This part turns a drone's elevon. It sits on the servo's output and grips a tongue on the elevon whenever the wing is pushed on. The right side of the aircraft mirrors the left.

Left side, mm from the hinge line: u outboard, v aft.
- Servo spline: 20 teeth, 4.8 across, u -17 to -13.5, with an M2 thread inside for a 12 long cap screw.
- Ball bearing with 8 bore, u -7.5 to -4.
- Tongue: a wedge 2.2 thick at u = 25, widening 0.6 degrees a side, with corners (27, 11), (25, 17.5), (38, 25.5). Its two leading edges, which meet at (25, 17.5), taper to 0.8 thick. It hangs on a web along (33, 8) to (46, 23), and arrives at 25 degrees to the hinge line, up to 6 degrees twisted.
- The body leaves 5.5 free round the hinge line, and is also cut away at u -4 to 20, v 0 to 25. The propeller's tips pass at (43, 48).

Torque: 0.13 N m in flight, 0.4 at stall. We need 3,000 a year, both sides together.

One shape can serve both sides if its upper and lower halves are alike: turned over, the left part fits the right. That saves a mould, so everything is symmetrical about the hinge plane. Glass-filled nylon is stiff enough for thin jaws and forms the spline in the mould.

The shaft is 7.98 mm where it runs in the bearing, and a 9.2 mm collar outboard of it covers the bearing's inner edge. The screw goes in from outboard through a 4.3 mm bore. It clamps 8 mm of nylon and leaves 4 mm of thread in the servo.

The claw is a flat leaf 7.2 mm thick, with a slot open toward the arriving wing. The jaws are about 2.4 mm thick and joined along their rear edge. The slot has the tongue's own taper, so the play is only 0.1 mm a side once home. Its mouth flares to 4.6 mm, to catch a twisted tongue. The leaf ends at v = 36, short of the propeller.

The model, in FreeCAD:

```python
"""Servo connector."""

import math

import FreeCAD as App
import Part
from FreeCAD import Vector

LEAF_INNER = [(-1, 2.6), (4, 11.5), (19, 20.5), (38, 30.5), (49, 36)]
LEAF_OUTER = [(45, 25), (35, 12), (22, 3.5), (10, 2.6)]
LEAF_HALF, LEAF_EDGE = 3.6, 1
SLOT = [(3, 5.2), (6, 9.5), (20, 18), (39, 28), (56, 37), (56, -4), (12, -3), (12, 4.8)]
SLOT_HALF = 0.95
SLOT_DRAFT = 0.6
MOUTH, MOUTH_HALF, MOUTH_LEAD = [(26, 5.5), (35, 12), (45, 25), (49, 36)], 2.3, 18  # the jaws' flare
BOSS_D, BOSS_U, BOSS_BORE, BOSS_HOLE = 8, (-17, 10), 4.4, 2.2
COLLAR_D, COLLAR_U = 9.2, (-3.8, -1.4)  # the knob at the connector's root, which shuts its bearing in
JOURNAL_PLAY = 0.02
SPLINE_D, SPLINE_ROOT, SPLINE_TEETH, SPLINE_LENGTH, SERVO_SCREW = 4.8, 4.3, 20, 3.5, 12  # micro servo spline
SPLINE_END = BOSS_U[0] + SPLINE_LENGTH
SCREW_SEAT = SPLINE_END + SERVO_SCREW - 4


def sin(a):
    return math.sin(math.radians(a))


def cos(a):
    return math.cos(math.radians(a))


def tan(a):
    return math.tan(math.radians(a))


def polygon(points):
    return Part.Face(Part.makePolygon(points + points[:1]))


def prism(corners, z0, z1):
    """An outline drawn at z0 and extruded to z1."""
    return polygon([Vector(u, v, z0) for u, v in corners]).extrude(Vector(0, 0, z1 - z0))


def bar(x0, x1, d0, d1):
    """A round along x."""
    return Part.makeCone(d0 / 2, d1 / 2, x1 - x0, Vector(x0, 0, 0), Vector(1, 0, 0))


def slot_wedge():
    """The room between the connector's jaws, which opens outboard."""
    half = lambda u: SLOT_HALF + u * tan(SLOT_DRAFT)
    corners = [(0, -half(0)), (60, -half(60)), (60, half(60)), (0, half(0))]
    return polygon([Vector(u, -50, z) for u, z in corners]).extrude(Vector(0, 100, 0))


def servo_spline(u0, u1, more=0):
    teeth = [((SPLINE_D if k % 2 else SPLINE_ROOT) / 2 + more, 180 * k / SPLINE_TEETH) for k in range(2 * SPLINE_TEETH)]
    return polygon([Vector(u0, r * cos(a), r * sin(a)) for r, a in teeth]).extrude(Vector(u1 - u0, 0, 0))


def connector_slot():
    """The slot, flared toward its mouth to catch a tongue that is 6 degrees off."""
    slot = prism(SLOT, -3, 3).common(slot_wedge())
    reach = 100
    rise = Vector(0, 0, reach * tan(MOUTH_LEAD))
    for (u0, v0), (u1, v1) in zip(MOUTH, MOUTH[1:]):
        along = Vector(u1 - u0, v1 - v0, 0).normalize()
        out = Vector(along.y, -along.x, 0)
        apex = Vector(u0, v0, 0) - out * (MOUTH_HALF / tan(MOUTH_LEAD)) - along * reach
        wedge = polygon([apex, apex + out * reach - rise, apex + out * reach + rise]).extrude(along * (2 * reach))
        slot = slot.fuse(prism(SLOT, -MOUTH_HALF, MOUTH_HALF).common(wedge))
    return slot.removeSplitter()


def connector_bore(end):
    screw_room = bar(SCREW_SEAT, end, BOSS_BORE - 0.1, BOSS_BORE - 0.1 + (end - SCREW_SEAT) * 0.018)
    return screw_room.fuse(bar(SPLINE_END, SCREW_SEAT, BOSS_HOLE, BOSS_HOLE + 0.15))


def connector_blank():
    def spline(points):
        curve = Part.BSplineCurve()
        curve.interpolate(points)
        return curve.toShape()

    def outline(z, shrink):
        middle = (22, 13)
        scaled = lambda points: [Vector(middle[0] + (u - middle[0]) * shrink, middle[1] + (v - middle[1]) * shrink, z) for u, v in points]
        inner, outer = scaled(LEAF_INNER), scaled([LEAF_INNER[-1], *LEAF_OUTER])
        return Part.Wire([spline(inner), spline(outer), Part.LineSegment(outer[-1], inner[0]).toShape()])

    leaf = Part.makeLoft([outline(0, 1), outline(LEAF_HALF - LEAF_EDGE, 0.985), outline(LEAF_HALF, 0.9)], True, True)
    leaf = leaf.fuse(leaf.mirror(Vector(0, 0, 0), Vector(0, 0, 1))).removeSplitter()

    journal = (BOSS_D - JOURNAL_PLAY) / 2
    profile = [(BOSS_U[0], 0), (BOSS_U[1], 0), (BOSS_U[1] - 0.2, BOSS_D / 2 - 0.6), (BOSS_U[1] - 0.8, BOSS_D / 2),
               (COLLAR_U[1], BOSS_D / 2), (COLLAR_U[1] - 0.6, COLLAR_D / 2), (COLLAR_U[0], COLLAR_D / 2), (COLLAR_U[0], journal),
               (BOSS_U[0] + 0.6, journal), (BOSS_U[0], journal - 0.6)]
    boss = polygon([Vector(u, v, 0) for u, v in profile]).revolve(Vector(0, 0, 0), Vector(1, 0, 0), 360)
    return leaf.fuse(boss).removeSplitter()


part = connector_blank()
part = part.cut(connector_slot())
part = part.cut(connector_bore(BOSS_U[1] + 1))
part = part.cut(servo_spline(BOSS_U[0] - 1, SPLINE_END, 0.02))

result = part.removeSplitter()
Part.show(result)
```
